On a tote conveyor, six rollers carry wheels that push totes forward or sideways. We need a cover that keeps dropped goods from falling between the wheels and stops a tote that runs too far forward.

The datum is the middle of the wheel field, with x across and y forward. The rollers are 100 mm apart in y. Each has 12 wheels, 52 mm apart in x, 50 mm in diameter and 28 mm wide. They sit on a 32 mm tube that turns with them. Their axes lie 19 mm below the two side channels' top flanges, on which the cover rests. The flanges reach outward from x ±350. M4 threads wait there at x ±379 and y -280, 223 and 255.

A tote normally stops with the front of its foot at y 248, and the channels end at y 308. Totes leave toward +x, so that side must stay flat. Goods and totes rub on the surface all day. 150 a year.

The cover is laser-cut with its 72 windows, bent once on the brake and stiffened with six welded flats. Stainless 304, left bright, has no coating for totes and goods to rub off.

The wheels rise 25 mm over their axes and the flanges 19 mm. A 2 mm sheet therefore leaves 4 mm of wheel above the surface, and the tote never rests on the deck.

At the sheet's underside a wheel is 2 x √(25² - 19²) = 32.5 mm long. The windows are 42 mm long and 34 mm wide, which leaves nearly 5 mm before and behind each wheel and 3 mm on each side. Strips of 18 and 58 mm remain between them.

Alone, the sheet is too limp. It spans 700 mm between the flanges, and a 58 mm strip with its share of the bars (0.0114 N/mm, 38.7 mm⁴) sags 5 x 0.0114 x 700⁴ / (384 x 193,000 x 38.7) = 4.8 mm under its own weight if it bears itself alone. The turned-up edge helps only the strips near it. The rollers' tubes turn 19 - 16 = 3 mm under the sheet, so the bars between the windows can rub on them, the more so with goods on top. Six stainless flats 20 x 3 mm, 690 mm long, are therefore stitch-welded on edge to its underside: at y -200, -100, 0, 100 and 200, midway between the wheels, and at y -295 along the rear edge. Even if a flat bears its strip without the sheet's help (3 x 20³ / 12 = 2,000 mm⁴), the two sag only 0.13 mm under their own weight and 19.6 x 700³ / (48 x 193,000 x 2,000) = 0.36 mm more with 2 kg on the middle, together 0.5 of the 3 mm. After welding, the deck is straightened to within 1 mm, which leaves 1.5 mm over the tubes, and the welds are pickled bright. The flats clear the wheels by 18 mm or more and end 5 mm short of each channel.

The forward edge is turned up 30 mm. Its inner face lies at y 295, so a tote may overrun by about 47 mm before it is stopped. The side edges stay flat. Six 4.5 mm holes match the threads.

CAD program (CadQuery, mm):

```python
"""Transfer deck."""

import cadquery as cq

M4_CLEAR = 4.5
FRONT_WEBS, FRONT_ENDS = (1322, 2022), (-70, 1185)  # the conveyor that carries the cover: x of its channels' webs, y of its ends
TRANSFER_PITCH, WHEEL_PITCH = 100, 52
TRANSFER_ROLLERS = [627 + TRANSFER_PITCH * k for k in range(6)]

LEG_OUT = 29
DECK_Y, DECK_THICK = (TRANSFER_ROLLERS[0] - 50, FRONT_ENDS[1] - 8), 2
DECK_SCREWS, DECK_LIP = [TRANSFER_ROLLERS[0] - 30, 1100, 1132], 30
SPAN = FRONT_WEBS[1] - FRONT_WEBS[0]

WHEELS, WHEEL_WIDE = 12, 28
DECK_BOLTS = [(x, y - sum(DECK_Y) / 2) for x in (-SPAN / 2 - LEG_OUT, SPAN / 2 + LEG_OUT) for y in DECK_SCREWS]
DECK_HALF = (DECK_Y[1] - DECK_Y[0]) / 2
DECK_LONG = SPAN + 2 * LEG_OUT + 24
REAR, FRONT = -DECK_HALF - 7, DECK_HALF - 3
BEND = 2 * DECK_THICK  # outer radius
# Flats on edge under the sheet keep it off the rollers' tubes: long, thick, high; one along the rear edge, the others midway between the wheels
FLAT, FLATS_Y = (SPAN - 10, 3, 20), [5 - DECK_HALF, *[TRANSFER_PITCH * k for k in range(-2, 3)]]

windows = (
    cq.Workplane("XY")
    .rarray(WHEEL_PITCH, TRANSFER_PITCH, WHEELS, len(TRANSFER_ROLLERS))
    .rect(WHEEL_WIDE + 6, 42)
    .extrude(2 * DECK_THICK, both=True)
    .edges("|Z")
    .fillet(4)
)

holes = (
    cq.Workplane("XY")
    .pushPoints(DECK_BOLTS)
    .circle(M4_CLEAR / 2)
    .extrude(DECK_THICK + 1, both=True)
)

sheet = (
    cq.Workplane("YZ")
    .moveTo(REAR, 0)
    .lineTo(FRONT - BEND, 0)
    .tangentArcPoint((FRONT, BEND), relative=False)
    .lineTo(FRONT, DECK_LIP)
    .lineTo(FRONT - DECK_THICK, DECK_LIP)
    .lineTo(FRONT - DECK_THICK, BEND)
    .tangentArcPoint((FRONT - BEND, DECK_THICK), relative=False)
    .lineTo(REAR, DECK_THICK)
    .close()
    .extrude(DECK_LONG / 2, both=True)
    .cut(holes)
    .cut(windows)
)

flats = (  # stitch-welded
    cq.Workplane("XY")
    .pushPoints([(0, y) for y in FLATS_Y])
    .rect(FLAT[0], FLAT[1])
    .extrude(-FLAT[2])
)

result = sheet.union(flats)
```
